- **What it does:** closes a tilting robot head from behind, and comes off for access to the servo and the camera's plug.
- **Datum:** tilt axis (y) and the head's middle; x forward, z up.
- **Front half:** its edge lies at x = 12. Outside it is a drum of 62 mm radius about the tilt axis, 214 mm wide, with ends rounded to 46 and a 2.5 mm wall. It has two bosses with 2.8 mm holes, 13 mm deep, at y = ±72, z = −24.
- **Inside:** the servo's bracket, which stands still while the head tilts ±25°, reaches 47 mm from the axis.
- **Below:** the bracket's stem, 28 mm across and upright, passes through the head's underside.
- **Loads:** its own weight, and hands that turn or lift the head.
- **Number:** 40 a year. It is seen from all sides, indoors.

This half has to match a visible edge and come off easily. It is printed in PA12, smoothed and painted, with the same drum shape and 2.5 mm wall as the half it meets. The inside radius of 59.5 mm clears the bracket by 12 mm at any tilt, and the lip at the joint, at 57.8 mm, clears it by over 10.

Two screws hold it, put in from behind so that the face stays clean. Each runs down a tube 11 mm across with a 7.2 mm well about 64 mm deep. The well ends 4 mm before the joint, so a 13 mm tapping screw has 9 mm left to bite into the front boss. The tubes also carry the clamping force straight to the joint, and the thin shell isn't bent.

A lip inside the wall keeps the edge matched when a hand lifts the head by this half. Edges that only butt would leave that to the tubes, and each tube with its front boss stands free of the shell over about 100 mm. Even with the tube's section all the way (587 mm⁴, PA12 at 1700 MPa), the two give 2 × 12 × 1700 × 587 / 100³ = 24 N/mm, so 30 N would shift the edge by 1.2 mm. The lip stops it after 0.2 mm, which is its gap to the front half's wall. It is 1.5 mm thick, runs from x = 7 to x = 17 and is open at the slot. The drum narrows toward the front, so the lip slides in and out straight.

The slot in the underside reaches 42 mm back and is 31 mm wide. At full tilt the stem's edge stands 38° from the middle and the slot's end 42.6°, so they don't touch.

The part in FreeCAD (millimetres):

```python
"""Head rear."""

import FreeCAD as App
import Part
from FreeCAD import Vector
import math

HEAD_R = 62
HEAD_W = 214
HEAD_END = 46
HEAD_T = 2.5
SPLIT_X = 12
HEAD_SCREWS = [(-72, -24), (72, -24)]  # y, z
LIP_T = 1.5
LIP_L = 5  # to each side of the joint
LIP_GAP = 0.2  # to the front half's wall


def head_solid(inset=0, side=1):
    """The head's rounded barrel along y; its seam lies on the +x or -x side."""
    r, w, end = HEAD_R - inset, HEAD_W / 2 - inset, HEAD_END - inset
    flat, straight = r - end, w - end
    bulge = end * math.sqrt(0.5)

    def point(x, y):
        return Vector(side * x, y, 0)

    edges = [
        Part.LineSegment(point(0, -w), point(flat, -w)).toShape(),
        Part.Arc(point(flat, -w), point(flat + bulge, -straight - bulge), point(r, -straight)).toShape(),
        Part.LineSegment(point(r, -straight), point(r, straight)).toShape(),
        Part.Arc(point(r, straight), point(flat + bulge, straight + bulge), point(flat, w)).toShape(),
        Part.LineSegment(point(flat, w), point(0, w)).toShape(),
        Part.LineSegment(point(0, w), point(0, -w)).toShape(),
    ]
    return Part.Face(Part.Wire(edges)).revolve(Vector(0, 0, 0), Vector(0, 1, 0), 360)


def head_half():
    half = head_solid().cut(head_solid(HEAD_T))
    half = half.common(Part.makeBox(100, 300, 200, Vector(SPLIT_X - 100, -150, -100)))
    slot = Part.makeBox(84, 31, 26, Vector(-42, -15.5, -HEAD_R - 1))  # the stem swings in it
    slot = slot.makeFillet(8, [e for e in slot.Edges if e.BoundBox.ZLength > 1])
    return half.cut(slot)


# its root runs into this half's wall, and its tip reaches into the front half
root, tip = [
    Part.makeBox(LIP_L, 300, 200, Vector(x, -150, -100)).common(head_solid(inset, -1))
    for x, inset in ((SPLIT_X - LIP_L, HEAD_T - 0.5), (SPLIT_X, HEAD_T + LIP_GAP))
]
lip = root.fuse(tip).cut(head_solid(HEAD_T + LIP_GAP + LIP_T, -1))
lip = lip.cut(Part.makeBox(3 * LIP_L, 35, 100, Vector(SPLIT_X - 1.5 * LIP_L, -17.5, -100)))  # open at the slot

bosses = [
    Part.makeCylinder(5.5, 80, Vector(SPLIT_X, y, z), Vector(-1, 0, 0)).common(head_solid(1))
    for y, z in HEAD_SCREWS
]
shell = head_half().multiFuse([lip] + bosses).removeSplitter()

for y, z in HEAD_SCREWS:
    for d, left in ((7.2, 4), (3.9, 0)):
        shell = shell.cut(Part.makeCylinder(d / 2, HEAD_R + SPLIT_X - left, Vector(-HEAD_R, y, z), Vector(1, 0, 0)))

result = shell.removeSplitter()
Part.show(result)
```
